Our underwater robot's thrusters are driven at the rim: the motor's rotor is a ring, and the propeller sits inside it with no shaft. This note covers the left-handed propeller, two per robot and 80 a year.

The rotor ring has a 48 mm bore and is 9 mm long. Two keys stand opposite each other in the bore, each 3 mm wide and 0.6 high, over the middle 5 mm. The duct before and after the rotor is 45 mm in bore.

Rated running is about 3,600 rpm at 0.05 N m for 5 N of thrust, with peaks of 4,500 rpm, 0.08 N m and 8 N. It must push both ways, since the robot reverses often. Weed and fishing line are common, so leave them nothing to wind round. It always runs in water, salt or fresh.

With no shaft to carry it, the propeller hangs from its rim. Five blades grow inward and stop short of the centre, which leaves a 5 mm hole and no hub for weed. Twisted blades inside a closed ring are slow to mill, and 80 a year wouldn't repay a mould, so the piece is laser-sintered in PA12.

The rim is 47.6 mm outside, which leaves 0.2 mm all round for epoxy, and 45 mm inside, flush with the duct. It is 8.6 mm long, inside the rotor's 9. Two keyways, 3.4 mm wide, carry the torque if the bond lets go.

The blades have a 45 mm pitch: at 3,600 rpm that advances 2.7 m/s. Their section is the same from either edge, 1.2 mm thick with round ends, so reverse works like ahead. The chord grows from 2.2 mm at the inner end to about 23 at the rim, where the bending is. At 8 N each blade carries about 2 N some 7.5 mm from its root, which gives 15 / (23 x 1.2²/6) = 3 MPa.

CAD program (FreeCAD, mm):

```python
"""Left propeller."""

import math
import FreeCAD as App
import Part
from FreeCAD import Vector

BORE_R, RIM_H = 22.5, 8.6
BLADES, BLADE_T, BLADE_PITCH = 5, 1.2, 45
BLADE = [(2.5, 2.2), (7, 8.5), (13, 16), (19, 21.5), (24, 24)]  # radius, chord
ROTOR_BORE_R = 24
ROTOR_KEY = (0.6, 3)
RIM_PLAY = 0.2

ORIGIN, Z_AXIS = Vector(0, 0, 0), Vector(0, 0, 1)


def about_z(profile):
    """Half section of a round piece from (along, radius) points."""
    points = [Vector(r, 0, z) for z, r in profile]
    return Part.Face(Part.makePolygon(points + points[:1]))


def blade_section(r, chord, angle):
    """Round-ended blade section at radius r, turned by angle (radians) about X."""
    along = Vector(0, math.cos(angle), math.sin(angle))
    across = Vector(0, -math.sin(angle), math.cos(angle))

    def point(u, v):
        return Vector(r, 0, 0) + along * u + across * v

    end, half = chord / 2, BLADE_T / 2
    flat = end - half
    return Part.Wire([
        Part.LineSegment(point(-flat, -half), point(flat, -half)).toShape(),
        Part.Arc(point(flat, -half), point(end, 0), point(flat, half)).toShape(),
        Part.LineSegment(point(flat, half), point(-flat, half)).toShape(),
        Part.Arc(point(-flat, half), point(-end, 0), point(-flat, -half)).toShape(),
    ])


hand = -1

outside = ROTOR_BORE_R - RIM_PLAY
sections = [blade_section(r, chord, hand * math.atan(BLADE_PITCH / (2 * math.pi * r))) for r, chord in BLADE]
blade = Part.makeLoft(sections, True, False, False, 8)
blade = blade.common(Part.makeCylinder(BORE_R + 0.5, RIM_H + 2, Vector(0, 0, -RIM_H / 2 - 1)))

rim = about_z([(-RIM_H / 2, BORE_R), (-RIM_H / 2, outside - 0.3), (0.3 - RIM_H / 2, outside), (RIM_H / 2, outside), (RIM_H / 2, BORE_R)]).revolve(ORIGIN, Z_AXIS, 360)
wheel = rim.multiFuse([blade.rotated(ORIGIN, Z_AXIS, i * 360 / BLADES) for i in range(BLADES)])

key_x, key_y = 2 * ROTOR_KEY[0] + 0.2, ROTOR_KEY[1] + 2 * RIM_PLAY
key = Part.makeBox(key_x, key_y, RIM_H, Vector(ROTOR_BORE_R - key_x / 2, -key_y / 2, -RIM_H / 2))
wheel = wheel.cut([key, key.rotated(ORIGIN, Z_AXIS, 180)])

result = wheel
Part.show(result)
```
